Purpose: to pass the torque of a parking brake from its friction disc to the motor shaft, while the disc floats endwise by a few tenths of a millimetre.

The shaft is 15 mm, with a key 5 × 5 × 10 standing 2 mm proud. A shoulder is at 0 and a circlip groove starts at 12. The disc's steel carrier is 2.8 thick and lies at 4.3 to 7.1. Its bore will be cut to suit your part, inside linings that begin at 42 across. The plates on both sides of the disc have 32 mm bores, and your part must turn freely in them.

Torque is 8 N m in either direction, with shaft speeds up to 3,000 rpm. It runs dry, in brake dust, and can pass 100 °C. 1,000 a year.

The disc must slide under torque without wearing notches, so I spread the load over many teeth. An involute spline of 28 teeth, module 1, is 30 across and turns in the 32 bores with 1 mm to spare all round.

At a radius of 14 mm, 8 N m is 570 N. Even if a quarter of the teeth bear, on flanks about 1.9 high and 2.8 long, the pressure is some 15 MPa. C45 takes that without hardening. Blackening protects it a little without building up on the flanks. The teeth are 0.08 thin, so the carrier slides.

It is turned from bar, reamed, keyed and hobbed. At 12 mm long it fills the space between shoulder and circlip. The keyway is 2.3 deep and leaves about 3 mm of steel under the spline's roots. Chamfers of 0.8 at both ends lead the disc on.

The part in build123d (millimetres):

```python
"""Brake hub.

A station is a z along the shaft. The shaft's shoulder, the brief's 0, is at z = -86, and the brief's lengths run from there towards -z: the circlip groove starts at z = -98.
"""

import math
from build123d import *

PRESSURE_ANGLE = 20
BACKLASH = 0.08
SPLINE_MODULE, SPLINE_TEETH = 1, 28
BRAKE_KEY = (5, 10, 3, 2.3)
BRAKE_SHAFT_D = 15
BRAKE_HUB = (-98, -86)


def polar(diameter, angle):
    return diameter / 2 * math.cos(math.radians(angle)), diameter / 2 * math.sin(math.radians(angle))


def tip_diameter(module, teeth, shift):
    return module * (teeth + 2 + 2 * shift)


SPLINE_D = tip_diameter(SPLINE_MODULE, SPLINE_TEETH, 0)
BRAKE_HUB_SECTION = [(BRAKE_SHAFT_D, BRAKE_HUB[0], 0.4), (SPLINE_D, BRAKE_HUB[0], 0.8), (SPLINE_D, BRAKE_HUB[1], 0.8), (BRAKE_SHAFT_D, BRAKE_HUB[1], 0.2)]


def outline(section):
    """A half section as (radius, station), with its chamfers cut."""
    corners, points = [Vector(p[0] / 2, p[1]) for p in section], []
    for k, (corner, p) in enumerate(zip(corners, section)):
        if len(p) > 2:
            points += [corner + (corners[(k + step) % len(corners)] - corner).normalized() * p[2] for step in (-1, 1)]
        else:
            points.append(corner)
    return [(p.X, p.Y) for p in points]


def half_section(section):
    with BuildSketch(Plane.XZ) as sketch:
        with BuildLine():
            Polyline(*outline(section), close=True)
        make_face()
    return sketch.sketch


def flank(module, teeth, shift, root_d, tip_d, thinning):
    """Points of an involute flank from root to tip, as (diameter, degrees from the tooth's middle)."""
    alpha = math.radians(PRESSURE_ANGLE)
    base_d = module * teeth * math.cos(alpha)
    half = (math.pi / 2 + 2 * shift * math.tan(alpha) - thinning / module) / teeth + math.tan(alpha) - alpha
    first, last = (math.sqrt(max(d / base_d, 1) ** 2 - 1) for d in (root_d, tip_d))
    rolls = [first + (last - first) * k / 4 for k in range(5)]
    return [(base_d * math.hypot(1, t), math.degrees(half - t + math.atan(t))) for t in rolls]


def toothed(module, teeth, shift, thinning=BACKLASH, root_d=None, tip_d=None):
    """The outline of a spur gear, with a tooth on +x."""
    root_d, tip_d = root_d or module * (teeth - 2.5 + 2 * shift), tip_d or tip_diameter(module, teeth, shift)
    points, pitch = flank(module, teeth, shift, root_d, tip_d, thinning), 360 / teeth
    (foot_d, foot), top = points[0], points[-1][1]
    tooth = [Edge.make_spline([Vector(polar(d, side * a)) for d, a in points]) for side in (-1, 1)]
    tooth.append(Edge.make_three_point_arc(*[polar(tip_d, a) for a in (-top, 0, top)]))
    tooth.append(Edge.make_three_point_arc(*[polar(root_d, a) for a in (foot, pitch / 2, pitch - foot)]))
    if foot_d > root_d + 0.01:
        tooth += [Edge.make_line(polar(root_d, a), polar(foot_d, a)) for a in (-foot, foot)]
    return Face(Wire([edge.rotate(Axis.Z, k * pitch) for k in range(teeth) for edge in tooth]))


def tooth_gaps(module, teeth, shift):
    """What the hob takes out of a blank."""
    tip_d = tip_diameter(module, teeth, shift)
    with BuildSketch() as sketch:
        Circle(tip_d / 2 + 1)
        add(toothed(module, teeth, shift, tip_d=tip_d + 0.2), mode=Mode.SUBTRACT)
    return sketch.sketch


def at_station(sketch, z):
    return Pos(0, 0, z) * sketch


def hub_keyway(key, bore):
    with BuildSketch() as sketch:
        Rectangle(bore / 2 + key[3], key[0], align=(Align.MIN, Align.CENTER))
    return sketch.sketch


with BuildPart() as hub:
    revolve(half_section(BRAKE_HUB_SECTION), Axis.Z)
    extrude(at_station(tooth_gaps(SPLINE_MODULE, SPLINE_TEETH, 0), BRAKE_HUB[0]), BRAKE_HUB[1] - BRAKE_HUB[0], mode=Mode.SUBTRACT)
    extrude(at_station(hub_keyway(BRAKE_KEY, BRAKE_SHAFT_D), BRAKE_HUB[0]), BRAKE_HUB[1] - BRAKE_HUB[0], mode=Mode.SUBTRACT)

result = hub.part
```
